A cast terminal box in a robot's base closes against a flat 5 mm steel panel, and this part must keep dust and damp out of the joint. From the centre of the box, its faced rim measures 300 × 114 mm with 12 mm corners. It surrounds two rooms, both 90 mm wide: one from x = −141 to 49, the other from x = 60 to 136. M5 screws cross the joint at (−83, ±51), (−9, ±51) and (143.5, ±40) and draw it up to a gap of 1.6 mm. The M4 threads of a hatch cover come through the panel onto the rim at (66, ±49) and (130, ±49), and a union for the robot's old grease passes through the panel at x = 164, just beyond the rim. Fitters open it now and then for repairs. 400 are needed a year.

Flat faces suit a plain sheet seal. I take 2 mm NBR rubber, as EPDM swells in mineral grease: closing to 1.6 mm squeezes it by 20%, enough to fill the marks of milling. No metal stop sets that gap, so from first touch each screw gets half a turn, which at a pitch of 0.8 mm closes 0.4 mm. Thread locker then holds it.

The outline follows the rim, and two openings of 190 × 90 and 76 × 90 mm match the rooms. An 11 mm bridge between them lies on the partition and keeps the long frame in shape while it is laid in place. The six holes are 5.5 mm, so the screws hold the gasket in position. On the 12 mm sides they leave 3.25 mm of rubber on either side. The narrowest sealing width is 2 mm, between the hatch cover's threads and the smaller room.

Laser cutting needs no die, which 400 pieces a year would hardly repay.

The part in CadQuery (millimetres):

```python
"""Box gasket."""

import cadquery as cq

CLEARANCE = {3: 3.4, 4: 4.5, 5: 5.5, 6: 6.6, 8: 9, 10: 11, 12: 13.5, 16: 17.5}

SOCKET_MIDDLE = -59
TERMINAL_AT = (-13, 0)
TERMINAL_HALF = (150, 57)
TERMINAL_POINTS = [(x, side * y) for x, y in ((-83, 51), (-9, 51), (143.5, 40)) for side in (-1, 1)]
SOCKET_ROOM = (SOCKET_MIDDLE - TERMINAL_AT[0], 95, 108)
CELL_ROOM = (98, 38, 50)
ROOM_HALF = 45
GASKET_THICK = 2

result = (
    cq.Workplane("XY")
    .rect(2 * TERMINAL_HALF[0], 2 * TERMINAL_HALF[1])
    .extrude(GASKET_THICK)
    .edges("|Z")
    .fillet(12)
)

for x, half, _ in (SOCKET_ROOM, CELL_ROOM):
    room = (
        cq.Workplane("XY")
        .center(x, 0)
        .rect(2 * half, 2 * ROOM_HALF)
        .extrude(GASKET_THICK)
        .edges("|Z")
        .fillet(6)
    )
    result = result.cut(room)

holes = cq.Workplane("XY").pushPoints(TERMINAL_POINTS).circle(CLEARANCE[5] / 2).extrude(GASKET_THICK)
result = result.cut(holes)
```
